Floor, front and control panel of a bench pump; 2,000 a year, no large tools. It carries a 1.2 kg motor and the electronics. IP31, ethanol wipes.

Datum: centre plane x, front face y, bench z (mm).
- Panel leans back 22° from z 140. Up it from there: display glass 74 × 57 at (−10.5, 44); keys at x −55 and 34, heights 25, 40, 55; encoder thread 7 at (53.5, 40); board posts (±61, 13 and 75).
- Front, about z 72.5: the motor, 57 square, goes in from the front; head screws ±31.75, 12.7 lower; plate screws (±34.5, ±30.5).
- Floor, underside z 20: feet (±60, 21 and 213); supply screws y 130.5, 185.5; motor above y 67 needs air. Rear panel's outside: y 234.
- Cover: 149.6 wide inside, ceiling 221.8, corners R10; M4 screws each side at (y, z) (32, 194), (9.5, 121), (9.5, 54), (48, 29.5), (186, 29.5).

Panel, front and floor have to stay in place to each other, so I make them one strip with two folds, 22 and 90 degrees. It is 304 sheet, 1.5 mm, laser-cut and bent to an inside radius of 1.5. Stainless takes the ethanol without paint, and no large tool is needed.

Flanges 18 mm deep along both sides stiffen the strip and bring the cover's screws to solid metal. Their 5.4 mm holes take M4 clinch nuts, since 1.5 mm is too thin to tap. At each fold the flanges stop 0.5 mm short, so that they can bend freely; the seam at the panel's foot then needs sealant. Near the top the flanges end and the panel widens to 149 mm with 9.7 mm corners, to fill the cover's rounded shoulders.

The front opening is 59 mm square, with a cross slot for the tips of the head's screws. Thirteen floor slots under the motor are 2.4 mm wide, below the 2.5 mm probe of IP3X.

The model, in build123d:

```python
"""Chassis. Its front face lies at y = 3, so each y here is 3 more than in the brief."""

from functools import cache
from math import cos, radians, sin, tan
from build123d import *

WIDTH, DEPTH, TOP, FOOT_H = 152, 240, 223, 20
SHEET, BEND_R, COVER_T, COVER_R = 1.5, 1.5, 1.2, 11.2
KNEE, SLOPE, OVERHANG = 140, 22, 3
FRONT, REAR = OVERHANG, DEPTH - OVERHANG
INSIDE = WIDTH / 2 - COVER_T
CEILING = TOP - COVER_T
STRIP = INSIDE - SHEET - BEND_R
SCREW_IN = 9.5
FLANGE, FLANGE_END, FLANGE_SHORT, LAP = 18, 12, 0.5, 16
EAR, EAR_PLAY = 10.5, 0.3  # above the flanges, the panels fill the cover's shoulders
LOW_SCREW, KNEE_SCREW, HIGH_SCREW, FLOOR_SCREW = 54, 121, 194, 51
CHASSIS_TOP = CEILING - 0.7
FOOT_X = 60
FOOT_IN = 24
FEET = [(s * FOOT_X, y) for y in (FOOT_IN, DEPTH - FOOT_IN) for s in (-1, 1)]
M4_NUT_HOLE = 5.4
M3_NUT_HOLE = 4.2
M3_CLEAR = 3.4
VENT_W, VENT_L, VENT_PITCH = 2.4, 24, 7
REAR_VENTS = [(k * VENT_PITCH, z) for z in (64, 96) for k in range(-8, -2)] + [(k * VENT_PITCH, 203) for k in range(-6, 7)]
FLOOR_VENTS = [(k * VENT_PITCH, 70) for k in range(-6, 7)]
PANEL = Plane((0, FRONT, KNEE), (1, 0, 0), (0, -cos(radians(SLOPE)), sin(radians(SLOPE))))
PANEL_MID = 44
SCREEN_AT = (-10.5, PANEL_MID)
PANE = (74, 57)
KEY_HOLE = (10, 12, 2)
KEY_MID, KEY_PITCH, KEY_OUT = 40, 15, 44.5
KEYS = [(SCREEN_AT[0] + s * KEY_OUT, KEY_MID + k * KEY_PITCH) for s in (-1, 1) for k in (1, 0, -1)]
KNOB_AT = (53.5, KEY_MID)
BUSH_HOLE = 7.2
CONTROL_HOLES = [(x, y) for x in (-61, 61) for y in (-31, 31)]
DRIVER_Z = 158
DRIVER_HOLES = [(x, y) for x in (-45, 45) for y in (-27, 27)]
SOCKET_AT = (22, -21)
SOCKET_CUT = (18.6, 9.4)
JACKS = [(-12.5, 0), (12.5, 0)]
SUPPLY_Y = 161
SUPPLY_SCREWS = (-27.5, 27.5)
INLET_AT = (36, 94)
INLET_CUT = (27.5, 47.5)
INLET_SCREWS = (-20, 20)
EARTH_AT = (-2, 94)
AXIS_Z = 72.5
MOUNTS = [(-31.75, -12.7), (31.75, -12.7)]  # easy-load head standard: M4, 63.5 apart, 12.7 below the axis
PLATE_SCREWS = [(x, z) for x in (-34.5, 34.5) for z in (-30.5, 30.5)]
BELL_CUT = 59


def across(y):
    """The plane y = const, with x and z as its axes; it faces the front."""
    return Plane.XZ.offset(-y)


def slope_y(z, behind=0):
    """Where the sloping panel lies at the height z, or a line so far behind it."""
    return FRONT + (z - KNEE) * tan(radians(SLOPE)) + behind / cos(radians(SLOPE))


COVER_SCREWS = [(slope_y(HIGH_SCREW, SCREW_IN), HIGH_SCREW), (FRONT + SCREW_IN, KNEE_SCREW), (FRONT + SCREW_IN, LOW_SCREW),
                (FLOOR_SCREW, FOOT_H + SCREW_IN), (DEPTH - FLOOR_SCREW, FOOT_H + SCREW_IN), (REAR - SCREW_IN, LOW_SCREW), (REAR - SCREW_IN, HIGH_SCREW)]
CHASSIS = [(slope_y(CHASSIS_TOP), CHASSIS_TOP, 0), (FRONT, KNEE, SLOPE), (FRONT, FOOT_H, 90), (REAR - SHEET, FOOT_H, 0)]  # y, z and fold of each corner


def walls(corners):
    """For each wall: a plane on its outer face with y along it and z inward, the length of its flat part, and the folds at its ends."""
    for (*a, first), (*b, last) in zip(corners, corners[1:]):
        way = Vector(0, *b) - Vector(0, *a)
        backs = [(BEND_R + SHEET) * tan(radians(fold / 2)) for fold in (first, last)]
        yield Plane(Vector(0, *a) + way.normalized() * backs[0], (1, 0, 0), Vector(1, 0, 0).cross(way)), way.length - sum(backs), first, last


def upright(plane):
    return abs(plane.y_dir.Z) > 0.5


def wall_outline(plane, length, first, last):
    with BuildSketch() as wall:
        Rectangle(2 * STRIP, length, align=(Align.CENTER, Align.MIN))
        if upright(plane) and not (first and last):
            with Locations((0, length - EAR / 2 if first else EAR / 2)):
                Rectangle(2 * (INSIDE - EAR_PLAY), EAR)
            fillet(wall.vertices().group_by(Axis.Y)[-1 if first else 0], COVER_R - COVER_T - EAR_PLAY)
    return wall.sketch


def flange_outline(plane, length, first, last):
    """A side flange as (along the wall, out from its bend), mitred where it meets another."""
    rise = FLANGE - BEND_R - SHEET
    short, mitre = (FLANGE_END, 0) if upright(plane) else (0, 90)
    start, end = FLANGE_SHORT if first else short, length - (FLANGE_SHORT if last else short)
    return [(start, 0), (end, 0), (end - rise * tan(radians((last or mitre) / 2)), rise), (start + rise * tan(radians((first or mitre) / 2)), rise)]


@cache
def bell_opening():
    with BuildSketch() as opening:
        RectangleRounded(BELL_CUT, BELL_CUT, 5)
        with Locations((0, MOUNTS[0][1])):
            SlotCenterToCenter(2 * MOUNTS[1][0], 6)
    return opening.sketch


@cache
def cutouts():
    """What is cut from panel, front, floor and rear, in its place."""
    with BuildSketch() as panel:
        with Locations(SCREEN_AT):
            RectangleRounded(PANE[0] + 0.4, PANE[1] + 0.4, 1)
        with Locations(KEYS):
            RectangleRounded(*KEY_HOLE)
        with Locations(KNOB_AT):
            Circle(BUSH_HOLE / 2)
        with Locations([(x, PANEL_MID + y) for x, y in CONTROL_HOLES]):
            Circle(M3_NUT_HOLE / 2)
    with BuildSketch() as front:
        with Locations((0, AXIS_Z)):
            add(bell_opening())
            with Locations(PLATE_SCREWS):
                Circle(M4_NUT_HOLE / 2)
    with BuildSketch() as floor:
        with Locations(FEET):
            Circle(M4_NUT_HOLE / 2)
        with Locations([(0, SUPPLY_Y + y) for y in SUPPLY_SCREWS]):
            Circle(M3_CLEAR / 2)
        with Locations(FLOOR_VENTS):
            SlotOverall(VENT_L, VENT_W, 90)
    with BuildSketch() as rear:
        with Locations(INLET_AT):
            RectangleRounded(*INLET_CUT, 1)
            with Locations([(x, 0) for x in INLET_SCREWS]):
                Circle(M3_NUT_HOLE / 2)
        with Locations((0, DRIVER_Z)):
            with Locations(DRIVER_HOLES):
                Circle(M3_NUT_HOLE / 2)
            with Locations(SOCKET_AT):
                RectangleRounded(*SOCKET_CUT, 2.5)  # D-sub, shell E
                with Locations(JACKS):
                    Circle(M3_CLEAR / 2)
        with Locations(EARTH_AT):
            Circle(2)
        with Locations(REAR_VENTS):
            SlotOverall(VENT_L, VENT_W, 90)
    return [PANEL * panel.sketch, across(FRONT) * front.sketch, Plane.XY.offset(FOOT_H) * floor.sketch, across(REAR) * rear.sketch]


corners = CHASSIS
openings = cutouts()[:3]

outer = BEND_R + SHEET
with BuildPart() as sheet:
    for plane, length, first, last in walls(corners):
        extrude(plane * wall_outline(plane, length, first, last), SHEET, plane.z_dir)
        if last:
            with BuildSketch(plane * Pos(0, length, 0) * Plane.XZ.location):
                Rectangle(2 * STRIP, SHEET, align=(Align.CENTER, Align.MIN))
            revolve(axis=Axis(plane.from_local_coords((0, length, outer)), (1, 0, 0)), revolution_arc=last)
        outline = flange_outline(plane, length, first, last)
        for side in (-1, 1) if length > LAP else ():
            with BuildSketch(plane * Pos(side * STRIP, outline[0][0], outer) * Plane.XZ.location):
                Circle(outer)
                Circle(BEND_R, mode=Mode.SUBTRACT)
                with Locations((side * outer / 2, -outer / 2)):
                    Rectangle(outer, outer, mode=Mode.INTERSECT)
            extrude(amount=outline[0][0] - outline[1][0])
            with BuildSketch(plane * Pos(side * (INSIDE - SHEET / 2), 0, outer) * Plane.YZ.location):
                Polygon(*outline, align=None)
            extrude(amount=SHEET / 2, both=True)
    for sketch in openings:
        extrude(sketch, SHEET, both=True, mode=Mode.SUBTRACT)
    with BuildSketch(Plane.YZ):
        with Locations(COVER_SCREWS):
            Circle(M4_NUT_HOLE / 2)
    extrude(amount=INSIDE, both=True, mode=Mode.SUBTRACT)

result = sheet.part
```
